A drone's arm folds by hand about an upright steel pin, a few times a day. Its knuckle turns on the pin in two bearings, one from each end.

- The pin is 8.00 mm, hardened and ground, and is fixed in two lugs with 36 mm between them.
- The knuckle is 33.8 mm tall and 22 mm across, aluminium, and can be bored to suit.
- In flight the arm doesn't turn, but the pin is pulled sideways with up to 3.2 kN, which may fall mostly on one bearing.
- In flight the rotor also pushes the arm up against the upper lug with up to 245 N; on the ground its weight rests on the lower one.
- The arm reaches 672 mm from the joint, and play there should stay below 1 mm.
- Dust gets in, and it is hosed out daily.
- 9,600 a year.

The load is high and nearly still, and play is magnified by the long arm, so I want a hard, close-fitting bearing. Phosphor bronze runs on a hardened pin and doesn't rust.

The bore is turned to 8.03 mm. The press fit squeezes the bush with about 46 MPa, which closes the bore by 2 × 46 × 8.03 × 10.03² / (110,000 × (10.03² − 8.03²)) = 0.02 mm, so about 0.01 mm of play is left on the pin. Where tolerances leave less, an 8.01 mm reamer through both bushes restores it. Over the 35.8 mm between the outer ends of the two bushes, the arm can tilt by that play either way, so its end moves 2 × 0.01 × 672 / 35.8 = 0.4 mm. With 0.2 mm of end play that makes 0.6 mm, which is below 1 mm. Each bush is 12 mm long under its flange. If one took the whole 3.2 kN, the pressure would be 3,200 / (8 × 12) = 33 MPa, which bronze bears at rest.

The outside is 10.03 mm for a press fit in a 10 mm bore, with a 0.4 mm chamfer to start it. A flange 15 mm across and 1 mm thick carries the arm's weight or the rotor's lift, and keeps aluminium off aluminium. Two flanges and the knuckle add up to 35.8 mm, so 0.2 mm of end play remains between the lugs. Seat and bore are turned in one chucking, which keeps them concentric.

CAD program (OpenSCAD, mm):

```openscad
// Hinge bush.

$fn = 96;

BORE_LEAD = 0.5;
PIN_D = 8;
PIN_PLAY = 0.03;
BUSH_D = 10;
BUSH_LENGTH = 12;
BUSH_FLANGE_D = 15;
BUSH_FLANGE = 1;
BUSH_TIGHT = 0.03;
BUSH_LEAD = 0.4;

eps = 0.01;

r = (BUSH_D + BUSH_TIGHT) / 2;

module bush() {
    difference() {
        rotate_extrude()
            polygon([
                [0, BUSH_FLANGE],
                [BUSH_FLANGE_D / 2 - BORE_LEAD, BUSH_FLANGE],
                [BUSH_FLANGE_D / 2, BUSH_FLANGE - BORE_LEAD],
                [BUSH_FLANGE_D / 2, 0],
                [r, 0],
                [r, BUSH_LEAD - BUSH_LENGTH],
                [r - BUSH_LEAD, -BUSH_LENGTH],
                [0, -BUSH_LENGTH]
            ]);
        translate([0, 0, -BUSH_LENGTH - eps])
            cylinder(d = PIN_D + PIN_PLAY, h = BUSH_LENGTH + BUSH_FLANGE + 2 * eps);
    }
}

bush();
```
